In a fan motor whose outside turns, this piece holds ten magnets round the stator, returns their flux and passes 5.3 N·m to the fan wheel at 1,250 rpm. Measured from the outer face of its closed end, the magnets lie at 30 to 84 mm, 74.9 mm in outer radius, each spanning 33 degrees with about 0.33 T at 68 mm radius; a steel ring of 156.4 mm bore surrounds the piece at 72 to 82 mm and drives the wheel, and a 40 mm steel hub passes through the closed end. Stationary parts begin 18 mm inside that face, a fixed lip of 73.5 mm radius reaches in as far as 95 mm and a fixed wall stands at 101 mm; condensation must drain with the closed end down, and 4,000 pieces a year are required.

A deep, round, magnetic shell points to a drawn cup. DC01 draws well, welds to hub and ring, and carries flux.

The cup is 156 mm across and 99 mm deep, in 3.5 mm sheet. Its floor corner has an 8.5 mm inside radius for the draw. The inside is bored to 150 mm from 30 mm upward, which gives the magnets a true seat with 0.1 mm for adhesive and leaves a 0.5 mm ledge for them to stand on. The rim ends 2 mm short of the fixed wall and overlaps the lip by 4 mm.

The bored wall is 3 mm thick. Half a pole's flux would load it to 0.33 × 19.6 / 3 = 2.2 T, which is saturation. Flux can spread along the cup, which is 45 mm longer than the magnets, but the loss of torque has to be tested.

Four 4 mm holes in the flat floor, at 60 mm radius, drain it.

The model, in CadQuery:

```python
"""Rotor cup, built about z: the outer face of its closed end lies at z = -72, and its open end points to +z."""

import cadquery as cq

CUP_R, CUP_WALL, CUP_FLOOR, CUP_RIM, CUP_BEND, CUP_BORE = 78, 3.5, -72, 27, 8.5, 150
DRAINS, DRAIN_D, DRAIN_R, WELD_PLAY = 4, 4, 60, 0.2
HUB_R = 20
MAGNET_LENGTH = 54
STACK_FRONT = -40
STACK_LENGTH = 50
STACK_MIDDLE = STACK_FRONT + STACK_LENGTH / 2

LEDGE = STACK_MIDDLE - MAGNET_LENGTH / 2  # the magnets stand on it


def cup_form(inset, top):
    floor = CUP_FLOOR + inset
    return (
        cq.Workplane("XY", origin=(0, 0, floor))
        .circle(CUP_R - inset)
        .extrude(top - floor)
        .faces("<Z")
        .edges()
        .fillet(CUP_BEND + CUP_WALL - inset)
    )


cup = cup_form(0, CUP_RIM).cut(cup_form(CUP_WALL, CUP_RIM))
cup = (
    cup.faces(">Z")
    .workplane(origin=(0, 0, CUP_RIM))
    .hole(CUP_BORE, CUP_RIM - LEDGE)
)
cup = (
    cup.faces("<Z")
    .workplane(origin=(0, 0, CUP_FLOOR))
    .hole(2 * HUB_R + WELD_PLAY)
)
cup = (
    cup.faces("<Z")
    .workplane(origin=(0, 0, CUP_FLOOR))
    .polarArray(DRAIN_R, 0, 360, DRAINS)
    .hole(DRAIN_D)
)

result = cup
```
